Four mast channels, 80 × 40 mm with 12 mm webs and 14 mm flanges, stand on a round deck plate of 289 mm radius. A 10 mm side plate, at least 233 mm high, lies against the outside of each mast's foot, with its outer face 182 mm from the deck's centre line. It covers the full width of two masts. At the other two, whose props stand at 151 mm, it covers only 36 mm of the mast, and an opening for hoses, 38 mm high, leaves it 40 mm wide there at the deck. At worst a mast is pushed outward with 14 kN, 424 mm above the deck. Each needs a prop outside its side plate, in line with the mast, 179 or 151 mm from the deck's other centre line. On one side of the tower the props also carry an upright equipment plate. Its inner face is 31 mm out from the side plates and its lower edge 63 mm above the deck. Forty-eight props are needed a year, for outdoor use.

The push gives 14 kN × 0.424 m = 5.9 kN m at the mast's foot. With 80 mm of side plate counted in, the mast would see about 395 MPa, above the yield of S355. A 12 mm rib on the outside brings its inner edge down to about 240 MPa. The rib's own outer edge then carries just under 310, which is near the limit and has to be proved under load.

That holds for the two masts that are fully covered. At the other two only 40 mm of side plate acts at the deck, and the outer edge of a 10 mm rib would reach about 370 MPa, some 15 above the yield. So all the ribs are 12 mm thick, which brings that edge down to about 335 there, still to be proved under load.

The rib stands out 31 mm, so that its edge meets the equipment plate without a packer. That edge runs straight up to 129 mm, which gives the plate up to 66 mm to be welded along. Above it the rib tapers to 7 mm at a height of 230, as the moment falls. Its outer corner stays about 7 mm inside the deck's rim.

It is cut by laser from S355 and welded to the side plate and the deck.

The model, in CadQuery:

```python
"""Tower rib, drawn lying flat: x runs out from the side plate, y up from the deck."""

import cadquery as cq

RIB_T = 12
TOWER_RIB = [(0, 0), (31, 0), (31, 129), (7, 230), (0, 230)]

result = cq.Workplane("XY").polyline(TOWER_RIB).close().extrude(RIB_T)
```
